One thumb screw must lock an accessory onto a rail and also pull it down without play. Design the moving piece.

- Datum: the rail's centre line, at the height of its top face.
- Rail to MIL-STD-1913: 10.6 mm half width; its lower bevel runs inward at 45 degrees from 3.1 to 5.9 mm below the top.
- The accessory's base rests on the rail's top. Beside the rail it has a pocket 25 mm long, with its ceiling at +4 mm, from x = 13 to 26 mm. A 45 degree ledge undercuts its wall on the rail's side: it rises toward the rail from x = 13 mm at +0.6 mm to x = 9.6 mm at the ceiling, and is straight over 19 mm of the length.
- The 5 mm screw crosses the rail 0.4 mm below its top. Its 8 mm shoulder presses inward at x = 19 mm with up to 500 N.
- The piece backs off by 4.8 mm to free the rail. The deck lies at -9.5 mm.
- The accessory weighs up to 2.5 kg. Outdoors, wet. 100 a year.

The piece is a block with a 90 degree vee toward the rail. Its lower face bears on the rail's bevel and its upper face on the base's ledge. Pushing it inward therefore squeezes the two together. Without friction, each 45 degree face would take 354 N of the screw's 500 N, and 250 N of that would act vertically. With a friction coefficient of 0.2, each face takes 295 N and 167 N acts vertically: nearly seven times the accessory's weight.

The lower lip reaches in to x = 9 mm, so it overlaps the rail by 1.6 mm. After 4.8 mm of travel it stands 3.2 mm clear. The block is 18 mm long and ends 0.2 mm below the pocket's ceiling, which keeps it upright as it slides.

A 5.5 mm hole lets the screw pass freely, close to the vee's middle, so both faces load evenly. The flat back at x = 19 mm takes the shoulder.

It is milled from aluminium 6061 and hard anodised, since both faces rub on metal in the wet.

The part in build123d (millimetres):

```python
"""Clamp jaw. The rail's top face, height 0 in the brief, lies at z = 46 here; x counts from the rail's centre line."""

from build123d import *

THREADS = {3: (0.5, 2.5, 3.4), 4: (0.7, 3.3, 4.5), 5: (0.8, 4.2, 5.5), 6: (1, 5, 6.6)}
RAIL_TOP_Z = 46
RAIL_SECTION = [(8.1, 0), (10.6, 2.5), (10.6, 3.1), (7.8, 5.9)]
BASE_Z = RAIL_TOP_Z
CROSS_Z = 45.6
CROSS_D = 5
JAW_L = 18
JAW_LIPS = (9, 10.8)
JAW_BACK_X = 19
JAW_Z = (40.5, 49.8)
JAW_POCKET_Z = 50
UNDERCUT_X = 15.6
UNDERCUT_D = 12
ADD = Mode.ADD
CUT = Mode.SUBTRACT


def figure(corners, plane=Plane.XY):
    """A sketch through corners (u, v) or (u, v, radius)."""
    with BuildSketch(plane) as sketch:
        Polygon(*[corner[:2] for corner in corners], align=None)
        for u, v, *radius in corners:
            if any(radius):
                fillet(sketch.vertices().sort_by_distance((u, v, 0))[0], radius[0])
    return sketch.sketch


def prism(corners, start, end, plane=Plane.XY, mode=ADD):
    extrude(figure(corners, plane.offset(start)), amount=end - start, dir=plane.z_dir, mode=mode)


def bosses(spots, d, start, end, plane=Plane.XY, mode=ADD):
    with BuildSketch(plane.offset(start)) as sketch:
        with Locations(*spots):
            Circle(d / 2)
    extrude(sketch.sketch, amount=end - start, dir=plane.z_dir, mode=mode)


def holes(spots, d, start, end, plane=Plane.XY):
    bosses(spots, d, start, end, plane, CUT)


DOVETAIL_ROOT = sum(RAIL_SECTION[-1])  # where the rail's lower slope would meet its top face
LEDGE_ROOT = UNDERCUT_X - UNDERCUT_D / 2 + JAW_POCKET_Z - BASE_Z  # where the ledge's slope would meet the base's underside
JAW_VEE = ((DOVETAIL_ROOT + LEDGE_ROOT) / 2, BASE_Z + (LEDGE_ROOT - DOVETAIL_ROOT) / 2)

(lower, upper), (bottom, top), (x, z) = JAW_LIPS, JAW_Z, JAW_VEE
with BuildPart() as jaw:
    prism([(lower, bottom), (JAW_BACK_X, bottom), (JAW_BACK_X, top), (upper, top), (upper, z + x - upper), JAW_VEE, (lower, z - x + lower)], -JAW_L / 2, JAW_L / 2, Plane.XZ)
    holes([(0, CROSS_Z)], THREADS[CROSS_D][2], 0, JAW_BACK_X, Plane.YZ)

result = jaw.part
```
